This wheel carries the toothed belt at each end of a linear axis; 80 are needed a year. The belt is 15 mm wide with round teeth at 5 mm pitch, and one turn must move it 90 mm. The wheel sits in a housing slot 19 mm wide, and its shaft is pushed through afterwards. That shaft is 11.96 mm in diameter, with a flat 0.5 mm deep and 14 mm long, centred in the slot. Peak torque is 3.8 N m, in both directions, and each belt strand is stretched to about 375 N. It works indoors, unlubricated.

One turn of 90 mm at 5 mm pitch means 18 teeth. The belt's pitch circle is then 90 / π = 28.65 mm, and the wheel's outside 27.5 mm, since the cords run just above the teeth.

Toothed 6061 bar already has this section. Each pulley is sawn off, faced and reamed to 12 mm, with no tooth cutting. At 17 mm it is 1 mm wider than the belt on each side and 1 mm clear of the housing. It has no flanges; the housing walls are 2 mm from the belt's edges.

The shaft comes in last, so the fixing must work from outside. Two M4 set screws, 7 mm apart, press on the flat. Peak torque is 3.8 / 0.006 = 630 N at the shaft's surface. Their holes open in a tooth groove, and 6 mm screws end just below its floor, clear of the belt.

The model, in OpenSCAD:

```openscad
// Pulley.

$fn = 96;

LEAD_IN = 0.5;
PULLEY_TEETH = 18;
PULLEY_D = 27.5;
PULLEY_W = 17;
GROOVE_W = 3.2;
GROOVE_DEPTH = 2.2;
AXLE_D = 12;
PULLEY_SCREWS = [-3.5, 3.5];
SCREW_D = 4;
SCREW_DEPTH = (PULLEY_D - AXLE_D) / 2 + 1;
eps = 0.01;

module slot(length, width) {
    hull()
        for (side = [-1, 1])
            translate([side * (length - width) / 2, 0])
                circle(d = width);
}

module pulley_section() {
    difference() {
        circle(d = PULLEY_D);
        for (i = [0 : PULLEY_TEETH - 1])
            rotate(i * 360 / PULLEY_TEETH)
                translate([PULLEY_D / 2, 0])
                    slot(2 * GROOVE_DEPTH, GROOVE_W);
    }
}

// Axle bore with a lead-in chamfer at both ends.
module axle_bore() {
    r = AXLE_D / 2;
    top = PULLEY_W / 2;
    rotate_extrude()
        polygon([
            [0, -top - eps],
            [r + LEAD_IN + eps, -top - eps],
            [r, -top + LEAD_IN],
            [r, top - LEAD_IN],
            [r + LEAD_IN + eps, top + eps],
            [0, top + eps]
        ]);
}

module screw_holes() {
    for (z = PULLEY_SCREWS)
        translate([PULLEY_D / 2 - SCREW_DEPTH, 0, z])
            rotate([0, 90, 0])
                cylinder(d = SCREW_D, h = SCREW_DEPTH + eps);
}

difference() {
    linear_extrude(height = PULLEY_W, center = true)
        pulley_section();
    axle_bore();
    screw_holes();
}
```
